A thumb clears the squeeze counter at the foot of a hand grip, and a brush in a bag must not. From the foot's mouth inward, a round sleeve starts at 0.3 mm, is 14.36 mm wide, narrows 0.6° a side and ends at 8.0 mm. On two opposite sides it has windows, 5 to 7.8 mm from the axis, whose outer edges lie about 4.6 mm in. The switch's face is 3.6 mm in, and its 2 mm pin stands 3 mm out toward the thumb, closes at 0.5 mm and must not bottom. A spring, 3.4 mm inside and 4.2 mm outside, fills 7 mm from that face and presses with 3.0 N at rest and 4.4 N when pushed. The part is fitted once, from outside, without tools; 200,000 a year.

Fitting from outside without tools calls for a snap, so this is an ABS cup whose skirt carries its own catches. It is 14 mm across and stands 5 mm out of the foot, enough for a thumb.

The skirt's rim rests 5.9 mm in and meets the sleeve's end after 2.1 mm. A 3 mm stem stops 0.1 mm short of the pin, so the pin moves 2.0 mm: it closes surely and keeps 1 mm in hand. Round the stem's root a 4.5 mm seat takes the spring.

Four barbs, 0.5 mm high, catch in the windows. Each sits on an arm between two 1.1 mm slits. About 4.2 mm of free arm, 1 mm thick, bends 0.37 mm going in, roughly 3% strain, which is acceptable once. The slits begin 0.1 mm inside the sleeve, so they stay hidden. The mould parts under the barbs, and ribs on its core form the slits.

The model, in CadQuery:

```python
"""Reset button. A cup with a stem. Its skirt runs in the carrier's sleeve, where four barbs on slit arms catch.
z runs into the foot from the button's outer face, which rests 5 mm outside the foot's mouth."""

import cadquery as cq

CARRIER_END = 0.3
BUTTON_D = 14
BUTTON_PROUD = 5
BUTTON_WALL = 1.5
SKIRT_Y = 5.9
SLIT_W = 1.1
CATCHES, CATCH_ARC, CATCH_Y, CATCH_H = (30, 150, 210, 330), 22, 4.6, 0.5  # its barbs
PIN_PROUD = 3
RESET_GAP = 0.1
RESET_L = 7
RESET_FACE = 3.6


def button_slits(arm):
    """The two slits beside a barb."""
    swing = CATCH_ARC / 2 + 4
    return (
        cq.Workplane("XY")
        .workplane(offset=BUTTON_PROUD + CARRIER_END + 0.1)
        .polarArray(BUTTON_D / 2, arm - swing, 2 * swing, 2)
        .rect(3, SLIT_W)
        .extrude(SKIRT_Y, taper=-0.5)
    )


r, catch, rim = BUTTON_D / 2, BUTTON_PROUD + CATCH_Y, BUTTON_PROUD + SKIRT_Y
seat, stem = BUTTON_PROUD + RESET_FACE - RESET_L, BUTTON_PROUD + RESET_FACE - PIN_PROUD - RESET_GAP

barb = (
    cq.Workplane("XZ")
    .polyline([(r - 0.5, catch), (r + CATCH_H, catch), (r + CATCH_H, catch + 0.3), (r - 0.1, rim), (r - 0.5, rim)])
    .close()
    .revolve(CATCH_ARC, (0, 0, 0), (0, 1, 0))
)

part = (
    cq.Workplane("XZ")
    .polyline([(0, 0), (r - 0.09, 0), (r, catch), (r - 0.05, rim), (r - 1, rim), (r - 1.1, BUTTON_WALL), (2.25, BUTTON_WALL), (2.2, seat),
               (1.55, seat), (1.5, stem), (0, stem)])
    .close()
    .revolve(360, (0, 0, 0), (0, 1, 0))
)
part = part.edges("<Z").fillet(0.4)
part = part.edges("%CIRCLE").filter(lambda e: abs(e.radius() - (r - 1.1)) < 1e-3).fillet(0.5)

for arm in CATCHES:
    part = part.union(barb.rotate((0, 0, 0), (0, 0, 1), arm - CATCH_ARC / 2))
for arm in CATCHES:
    part = part.cut(button_slits(arm))

result = part
```
